A magazine finds its start position by a sensor that looks at a pocket in its gear. Design the sensor's holder. Datum: the magazine's axis and the rear face of the machine's front plate.
- Gear: 82.5 mm outside radius, rear face 12 mm behind the plate. The pocket passes at radius 71 mm, level with the axis, on the left. Behind the gear turns the magazine's body, of radius 62 mm.
- Sensor: M8 × 1, range 3 mm, looking forward. Its tip stands 6.5 mm ahead of its seat, and its nuts are 13 mm across flats. Aim for a gap of 1 to 2 mm.
- The plate has a central hole of radius 87 mm. A tool flange covers its front out to radius 130 mm, and screws can only come from the front.
- 50 mm bars stand 150 mm to the left, 100 mm above and below the axis. An air cylinder begins 75 mm behind the plate.
- Load: sensor and cable only. 40 a year.

The sensor belongs behind the gear at radius 71 mm, but screws can only sit outside radius 130 mm. The holder therefore bolts on far out and reaches back round the gear's rim.

It is milled from both sides out of one S235 block, so no weld can pull the sensor out of place. An 8 mm plate, 100 × 99 mm, lies on the front plate between the two bars. It has five M6 threads, all outside the tool flange.

At its inner edge, 88 mm from the axis, an 8 mm web runs back, 5.5 mm clear of the gear. From the web a 6 mm tongue reaches inward behind the gear, with an 8.5 mm hole at 71 mm. The tongue ends 64 mm from the axis, 2 mm clear of the magazine's body. Its front face is 20 mm behind the plate, so 8 mm from the gear. With 6.5 mm of sensor ahead of the seat, the gap is 1.5 mm.

CAD program (CadQuery, mm):

```python
"""Home bracket."""

import cadquery as cq

FRONT_T = 30
INDEX_X = -56
HOME_SCREWS, HOME_V, HOME_T = [(-168, 42), (-168, 12), (-168, -14), (-178, -37), (-143, -37)], -71, 8
SENSOR_RAIL, SENSOR_HOLE = (30, 6), 8.5


def both(size):
    return -size, size


def block(xs, ys, zs):
    size = [abs(b - a) for a, b in (xs, ys, zs)]
    return cq.Workplane("XY").box(*size, centered=False).translate((min(xs), min(ys), min(zs)))


def bore(d, depth, at):
    return cq.Workplane("XY").pushPoints(at).circle(d / 2).extrude(depth)


depth = INDEX_X + FRONT_T
bracket = (
    block((-188, -88), (-47, 52), (-HOME_T, 0))
    .union(block((-96, -88), both(12), (depth, 0)))
    .union(block((-96, HOME_V + 7), both(12), (depth, depth + SENSOR_RAIL[1])))
    .cut(bore(6, -HOME_T, HOME_SCREWS))
    .cut(bore(SENSOR_HOLE, depth, [(HOME_V, 0)]))
)

result = bracket
```
